- Seals the screwed filler cap of a small tank of hydrogen peroxide solution, against splashes while the vehicle drives. The tank is not under pressure.
- Datum: the filler neck's flat top rim, 52 mm inside and 58 mm outside.
- The cap's flat seat stops about 1.7 mm above the rim when it is screwed home by hand. Round the seat is a recess of 60.5 mm diameter.
- A 2 mm breathing hole opens in the seat, 22 mm from the axis, and must stay free.
- The gasket must stay in the cap when it is taken off.
- 300 a year, plus spares.

Peroxide decides the material: FKM rubber withstands it. The shape is a flat ring, so it is die-cut from 2 mm sheet.

Closed to 1.7 mm, the ring is squeezed by 0.3 mm, or 15 %. That seals a hand-tightened rim and leaves the cap easy to open.

The outside is 60 mm, which drops into the 60.5 mm recess above the cap's thread and is centred and kept there. The hole is 50 mm. It reaches 1 mm inside the rim's 52 mm mouth, so the rim is covered even if the ring sits off centre. The breathing hole ends 23 mm from the axis, and the ring begins at 25 mm, so 2 mm stays free.

The part in OpenSCAD (millimetres):

```openscad
// Cap gasket.

$fn = 96;

NECK_THREAD = 60;
NECK_MOUTH = 52;
GASKET_T = 2;
eps = 0.01;

module cap_gasket() {
    difference() {
        cylinder(d = NECK_THREAD, h = GASKET_T);
        translate([0, 0, -eps])
            cylinder(d = NECK_MOUTH - 2, h = GASKET_T + 2 * eps);
    }
}

cap_gasket();
```
